When a log grapple shuts on one thin pole, the pole still lies loose below the head. Design the stop that it is squeezed against.

1. It hangs from the underside of a flat 12 mm steel plate, 146 mm long across the pole and 326 mm wide along it. Two stops are used, 118 mm either side of the middle.
2. With the jaws fully shut, a 100 mm pole lying in them has 49 mm free between its top and that plate. It must be gripped firmly before the jaws reach that point.
3. The pole must not roll sideways, bark on or off.
4. Load: 7 kN upward on each stop; 15 kN if a pole bears on one only, with half as much along the pole.
5. Mud, bark and stones. 400 a year.

The stop must reach more than 49 mm down. I make it 68 mm deep, so a 100 mm pole is met with 19 mm to spare and somewhat thinner ones are held too.

It is a flat rib of 12 mm S355, set across the pole and laser cut, teeth included. Five teeth at 24 mm pitch, with 4 mm lands and notches 8 mm deep, bite through bark and stop the pole rolling. The lands keep the points from being needle sharp.

The hard case is the pull along the pole, which bends the rib about its thin way: 7.5 kN x 68 mm = 510 N m at the root. The root is 134 mm long, so its section is 134 x 12² / 6 = 3,216 mm³ and the stress 159 MPa, less than half the yield. Toward the teeth, where the bending fades, the rib tapers to 100 mm.

The model, in OpenSCAD:

```openscad
// Belly rib.

$fn = 96;

MEDIUM = 12;
RIB_ROOT = 134;
RIB_DEEP = 68;
RIB_TEETH = 5;
RIB_PITCH = 24;
TOOTH_H = 8;
TOOTH_LAND = 4;

toe = ((RIB_TEETH - 1) * RIB_PITCH + TOOTH_LAND) / 2;
gap = (RIB_PITCH - TOOTH_LAND) / 2;
eps = 0.01;

module notch() {
    polygon([[-gap, -eps], [gap, -eps], [gap, 0], [0, TOOTH_H], [-gap, 0]]);
}

module rib() {
    linear_extrude(height = MEDIUM, center = true)
        difference() {
            polygon([[-toe, -RIB_DEEP], [toe, -RIB_DEEP], [RIB_ROOT / 2, 0], [-RIB_ROOT / 2, 0]]);
            for (i = [0 : RIB_TEETH - 2])
                translate([(i - (RIB_TEETH - 2) / 2) * RIB_PITCH, -RIB_DEEP])
                    notch();
        }
}

rib();
```
